The left rear quarter of a simulator cab needs an outer skin that also covers the cab's upright rear corner. Take y forward from the platform's centre and z above the hall floor.

The cab's rear face is at y = −1,030 and its left outer face 535 mm from the centreline. The next side panel starts at y = −528.5. The rear wall's own skin lies flush with the rear face and ends 504 mm from the centreline. The floor's top is at z = 1,058. The roof's underside is at 2,008 at the rear and falls 7° toward the front.

The frame behind is tapped M6 at y = −1,000, z = 1,086, 1,380, 1,674 and 1,968; at y = −628, z = 1,086, 1,367, 1,648 and 1,929; and at (−870, 1,072).

People brush past it, nothing more. Twenty a year.

One sheet with one fold covers both the side and the corner, so the corner shows no raw edge and needs no strip. It is 2 mm 5052-H32, which bends well, laser-cut, folded on the brake and powder coated.

The side face is 500 mm long and starts 1 mm above the floor. Its top edge slopes with the roof, from 2,008 mm at the rear to 1,947 mm at the front. It ends at y = −530, which leaves a 1.5 mm seam to the next panel.

The rear edge is folded by 90° with a 2 mm inside radius. The return is 30 mm wide and ends 505 mm from the centreline, 1 mm from the rear skin. It needs no screws of its own, because the row 30 mm from the corner holds it.

Nine 7 mm holes give the M6 screws half a millimetre each way.

CAD program (FreeCAD, mm):

```python
"""Left side panel, drawn lying on its outer face: x is the brief's y, y is the brief's z, and z runs from the outer face into the cab."""

import FreeCAD as App
import Part
from FreeCAD import Vector
from math import radians, sin, tan

FORK_TUBE = (150, 90, 5, 6)
SKIN = 2
FRAME_TOP = 960
PALLET_T = 8
PALLET_Z = FRAME_TOP + FORK_TUBE[1]
FLOOR = PALLET_Z + PALLET_T
CAB_REAR = -1030
CAB_SEAM = -530
CAB_TOP = 2008
ROOF_FALL = 7
WRAP = 30
SIDE_SCREWS = [(-1000, z) for z in range(1086, 1969, 294)] + [(-628, z) for z in range(1086, 1930, 281)] + [(-870, 1072)]


def eaves(y):
    return CAB_TOP - (y - CAB_REAR) * tan(radians(ROOF_FALL))


bottom = FLOOR + 1
setback = 2 * SKIN  # outer bend radius; the inner one is SKIN
bend = CAB_REAR + setback

# Flat sheet, up to the start of the bend
sheet = Part.Face(Part.makePolygon([
    Vector(bend, bottom, 0),
    Vector(CAB_SEAM, bottom, 0),
    Vector(CAB_SEAM, eaves(CAB_SEAM), 0),
    Vector(bend, eaves(bend), 0),
    Vector(bend, bottom, 0),
])).extrude(Vector(0, 0, SKIN))


def bend_point(radius):
    """The middle of the bend's arc of this radius."""
    return Vector(bend - radius * sin(radians(45)), bottom, setback - radius * sin(radians(45)))


# Rear flange, folded toward +z
outer_start = Vector(bend, bottom, 0)
outer_end = Vector(CAB_REAR, bottom, setback)
outer_tip = Vector(CAB_REAR, bottom, WRAP)
inner_tip = Vector(CAB_REAR + SKIN, bottom, WRAP)
inner_end = Vector(CAB_REAR + SKIN, bottom, setback)
inner_start = Vector(bend, bottom, SKIN)
section = Part.Wire([
    Part.Arc(outer_start, bend_point(2 * SKIN), outer_end).toShape(),
    Part.LineSegment(outer_end, outer_tip).toShape(),
    Part.LineSegment(outer_tip, inner_tip).toShape(),
    Part.LineSegment(inner_tip, inner_end).toShape(),
    Part.Arc(inner_end, bend_point(SKIN), inner_start).toShape(),
    Part.LineSegment(inner_start, outer_start).toShape(),
])
flange = Part.Face(section).extrude(Vector(0, eaves(bend) - bottom, 0))

panel = sheet.fuse(flange).removeSplitter()
holes = [Part.makeCylinder(7 / 2, SKIN + 2, Vector(x, y, -1)) for x, y in SIDE_SCREWS]

result = panel.cut(Part.makeCompound(holes))
Part.show(result)
```
